- This part carries a front castor of an indoor robot that weighs 100 kg when loaded. It is fixed on a rocking arm and moves with it, 4.6° up and down.
- Datum: the rocking arm's pivot, seen from above; x outboard, y rearward.
- Rocking arm: a flat aluminium seat 39.5 mm wide, from y = -27 to y = 50, with M6 threads at x = ±12, y = -15 and 39.
- Castor: its swivel is at x = 8, y = -95. Its top plate, 77 × 67 mm, lies level with the seat and takes four M8 screws from below, 61.5 × 51.5 mm apart.
- Load: 200 N upward at the wheel, doubled to 400 N on a door sill. The wheel touches the floor up to 30 mm from the swivel axis, in any direction.
- The robot's other side is a mirror image.
- Indoors, with wet floors.
- 2,000 a year, both sides together.

Seat and castor plate lie at one height, so a flat plate joins them with no bend. It is laser-cut from 8 mm mild steel.

The worst section is across the front pair of M6 holes. With the wheel trailing forward the lever is 125 - 15 = 110 mm, so the moment is 400 × 110 = 44,000 N mm. Between and beside the 6.6 mm holes 26.3 mm of width remains, which gives 157 MPa against a yield of 235. A 6 mm plate would reach 279 MPa and bend.

The outline is as wide as the seat at the rear, then widens to an 82 × 72 mm pad that covers the castor's plate.

The M8 holes are tapped through the plate, so no nuts are needed. With through holes only and no countersinks, the part can be turned over to serve the other side, and one pattern does for both. Tumbling takes off the laser's edge, and zinc plating protects against mopping water.

The model, in build123d:

```python
"""Castor arm. The pivot lies under the origin; turned over, it serves the other side."""

from build123d import *

CLEAR = {3: 3.4, 4: 4.5, 5: 5.5, 6: 6.6, 8: 9}  # clearance holes
CASTOR_AT = (140, 190)
ARM_X = 132
ARM_W = 39.5
PIVOT_Y = -95
ARM_NOSE = 27
ARM_SEAT = 50
CASTOR_ARM_T, CASTOR_ARM_PAD, CASTOR_ARM_SCREWS = 8, (82, 72), [(x, y) for y in (-15, 39) for x in (-12, 12)]


def quarters(*spots):
    return [(sx * x, sy * y) for x, y in spots for sx in (1, -1) for sy in (1, -1)]


def holes(spots, d):
    """Round holes in the sketch that is open."""
    with Locations(*spots):
        Circle(d / 2, mode=Mode.SUBTRACT)


def castor_bolts(*castors):
    return [(x + dx, y + dy) for x, y in castors for dx, dy in quarters((CASTOR_HOLES[0] / 2, CASTOR_HOLES[1] / 2))]


CASTOR_HOLES = (61.5, 51.5)

(x, y), (wide, deep), half = (CASTOR_AT[0] - ARM_X, -CASTOR_AT[1] - PIVOT_Y), (v / 2 for v in CASTOR_ARM_PAD), ARM_W / 2
with BuildPart() as arm:
    with BuildSketch() as outline:
        Polygon((half, ARM_SEAT), (-half, ARM_SEAT), (-half, -ARM_NOSE), (x - wide, y + deep), (x - wide, y - deep), (x + wide, y - deep), (x + wide, y + deep), (half, -ARM_NOSE), align=None)
        fillet(outline.vertices(), 6)
        holes(castor_bolts((x, y)), 8)
        holes(CASTOR_ARM_SCREWS, CLEAR[6])
    extrude(amount=CASTOR_ARM_T)

result = arm.part
```
